A folding drone arm is locked by one hand-turned ring, which must also hide the ends of the hinge pin.

Along the arm from the joint faces (x = 0, outward positive):
- The fixed half has an M48 x 1.5 outside thread from x = −37 to −23 and is 46.1 mm across from there to the joint. The frame begins at x = −42.
- The moving half is 46.1 mm across up to x = 12, steps down to 41.4 mm until x = 29, and continues as a 40 mm tube. The step spans about three quarters of the circle.
- Shut, the ring presses the two halves together. Open, it slides out along the tube, clear of the joint.
- Load: 91 N m of bending at the joint. Tightened by a bare or gloved hand, about 5 N m.
- It must not shake loose or let grit in at the outer end.
- Both halves are painted aluminium castings. Daily use, dusty and wet. 33,600 a year.

I make it a union nut. Its thread takes the fixed half, and an inside shoulder pulls on the step at x = 12. The two halves are squeezed together round most of the joint, and no lever sticks out.

It is turned from 6061-T6 tube, with thread, bore and shoulder in one chucking so that the shoulder pulls square. Outside it is 52 mm, which leaves 2 mm over the thread. If it carried all 91 N m alone, that section (3,780 mm³) would bear 24 MPa.

The threads overlap by 11 mm, so it frees in a little over seven turns. The inside thread runs 2 mm past the other's end, so wear can be taken up.

A groove in the neck, at x = 26.3, holds a 2 mm O-ring squeezed by a fifth against the 41.4 mm neck. It resists turning and keeps grit out. A low bead rings the outer end. Anodising keeps aluminium from galling on aluminium.

A straight knurl gives the hand its hold: 102 grooves, 0.5 mm deep and 1.6 mm apart, from x = −20 to where the outside narrows at x = 14. On a smooth ring, 5 N m at a radius of 26 mm takes 190 N of friction, and a wet glove will slip before that. The knurl is cut in from the narrow end, not rolled, so the thin ring stays round and within 52 mm. The wall there is 2.8 mm, so 2.3 mm remains and the section over the thread is still the weakest.

The model, in build123d:

```python
"""Lock collar."""

import math
from build123d import *

LOCK_D = 48
LOCK_PITCH = 1.5
COLLAR_THREAD_END = -21
LOCK_SHOULDER = 12
COLLAR_D, COLLAR_NECK_D = 52, 48
COLLAR_FROM, COLLAR_STEP, COLLAR_BEAD, COLLAR_TO = -34, 14, 25, 30
COLLAR_NECK_BORE = 41.5
RING_X = 26.3
RING_FLOOR = 22.3
RING_GROOVE = 2.65
KNURL_FROM, KNURL_DEPTH, KNURL_GROOVES = -20, 0.5, 102  # cut, not rolled, so that the ring stays round
UP = Vector(0, 0, 1)
OUT = Vector(1, 0, 0)
CUT = Mode.SUBTRACT


def tan(degrees):
    return math.tan(math.radians(degrees))


def rod(at, way, d, length, draft=0):
    """A cylinder that starts at `at` with diameter d; it narrows by the draft."""
    plane = Plane(at, z_dir=way)
    return Solid.make_cone(d / 2, d / 2 - length * tan(draft), length, plane) if draft else Solid.make_cylinder(d / 2, length, plane)


def peg(at, way, d, length, draft=0, mode=Mode.ADD):
    add(rod(at, way, d, length, draft), mode=mode)


def revolved(profile, at=(0, 0, 0), way=UP):
    """(radius, height) points, revolved about an axis."""
    section = Face(Wire.make_polygon([(r, 0, z) for r, z in dict.fromkeys(profile)]))
    return Plane(at, z_dir=way) * Solid.revolve(section, 360, Axis.Z)


def turned(profile, at=(0, 0, 0), way=UP, mode=Mode.ADD):
    add(revolved(profile, at, way), mode=mode)


def collar_outside():
    r, neck = COLLAR_D / 2, COLLAR_NECK_D / 2
    return [(r - 0.5, COLLAR_FROM), (r, COLLAR_FROM + 0.5), (r, COLLAR_STEP), (neck, COLLAR_STEP + 4), (neck, COLLAR_BEAD - 1), (neck + 1, COLLAR_BEAD),
            (neck + 1, COLLAR_TO - 0.5), (neck + 0.5, COLLAR_TO)]


def collar_inside():
    thread, neck, minor = LOCK_D / 2, COLLAR_NECK_BORE / 2, LOCK_D / 2 - 0.5413 * LOCK_PITCH
    return [(neck, COLLAR_TO), (neck, LOCK_SHOULDER + 0.4), (neck + 0.4, LOCK_SHOULDER), (minor, LOCK_SHOULDER), (minor, COLLAR_THREAD_END), (thread, COLLAR_THREAD_END), (thread, COLLAR_FROM)]


def knurl():
    """Straight V-grooves for the hand; they run out where the outside narrows."""
    root, top = COLLAR_D / 2 - KNURL_DEPTH, COLLAR_D / 2 + 0.2
    half = top - root
    section = Face(Wire.make_polygon([(KNURL_FROM, 0, root), (KNURL_FROM, half, top), (KNURL_FROM, -half, top)]))
    groove = Solid.extrude(section, OUT * (COLLAR_STEP + 2 - KNURL_FROM))
    return [Rot(X=360 * (k + 0.5) / KNURL_GROOVES) * groove for k in range(KNURL_GROOVES)]


with BuildPart() as collar:
    turned(collar_outside() + collar_inside(), way=OUT)
    peg((RING_X - RING_GROOVE / 2, 0, 0), OUT, 2 * RING_FLOOR, RING_GROOVE, mode=CUT)
    add(knurl(), mode=CUT)

result = collar.part
```
